We need an upright post that guides one plunger of a cart's sprung bumper. Two posts stand 800 mm apart at each end of the cart, and one bumper bar joins their plungers, so the guides of a pair must line up.

Heights are from the top of the end sill; the end beam's underside is at 245 mm. The plunger's axis is level, at 45 mm. It runs in two flanged plastic bushes, 23 mm outside and 15 mm long under a 30 mm flange. One goes in from the front and one from the back, with their flange seats 40 mm apart. A skirt needs an M6 screw in the front at 100 mm. A spring bracket needs two in the back, at 107 and 127 mm. There is no room for nuts.

When the bar springs back, the plunger jerks the post forward with an estimated 6 kN. Indoors; 480 a year.

The flange seats are 40 mm apart, so 40 mm square hollow section gives both of them directly. A 5 mm wall in S235 takes the M6 threads. The post is sawn to 245 mm, with one tapped hole in the front wall and two in the back.

The 23 mm hole for the bushes goes through both walls at 45 mm, and it is the weakest place. The jerk bends the post with 6,000 x 45 x 200 / 245 = 220 N·m. The section left there has about 3,000 mm³, so the stress is about 74 MPa.

Welding pulls the posts out of line, and two plungers on one bar would then bind. So the bush holes are drilled and reamed only after the frame is welded, both posts of an end in one jig. The other holes can be drilled beforehand, since screws have play.

The part in OpenSCAD (millimetres):

```openscad
// Bumper post, lying along x: its top is at +x and its front at -y. The origin is in its middle, 122.5 mm above the top of the end sill.

$fn = 96;
eps = 0.1;

HEIGHT = 450;
FLOOR_GAP = 50;
RIM_H = 15;
FRAME_TOP = HEIGHT - RIM_H;
LOW_SCREW_Z = 190;
BEAM = 100;
TUBE = 40;
TUBE_WALL = 5;  // the walls take M6 threads
SECTION_R = 1.5;  // corner radius of hot-finished hollow sections, in walls
BEAM_LOW = FRAME_TOP - BEAM;
SILL_TOP = FLOOR_GAP + TUBE;
POST_LENGTH = BEAM_LOW - SILL_TOP;
BUMPER_Z = 135;
PLAIN_BUSH_OD = 23;
CAGE_SCREWS = [62, 82];
POST_MID = BEAM_LOW - POST_LENGTH / 2;

module rounded_square(w, r) {
    offset(r = r) square(w - 2 * r, center = true);
}

// A length of hollow section along x.
module hollow_section(w, wall, length) {
    rotate([90, 0, 90])
        linear_extrude(height = length, center = true)
            difference() {
                rounded_square(w, SECTION_R * wall);
                rounded_square(w - 2 * wall, (SECTION_R - 1) * wall);
            }
}

// A hole through the outer (-y) or inner wall of a hollow section, at x.
module face_hole(w, wall, x, d = 6, side = -1) {
    translate([x, side * w / 2, 0])
        rotate([side * 90, 0, 0])
            translate([0, 0, -eps])
                cylinder(d = d, h = wall + 4 + eps);
}

difference() {
    hollow_section(TUBE, TUBE_WALL, POST_LENGTH);

    face_hole(TUBE, TUBE_WALL, LOW_SCREW_Z - POST_MID);

    for (z = CAGE_SCREWS)
        face_hole(TUBE, TUBE_WALL, BUMPER_Z + z - POST_MID, side = 1);

    translate([BUMPER_Z - POST_MID, 0, 0])
        rotate([90, 0, 0])
            cylinder(d = PLAIN_BUSH_OD, h = TUBE + 2 * eps, center = true);
}
```
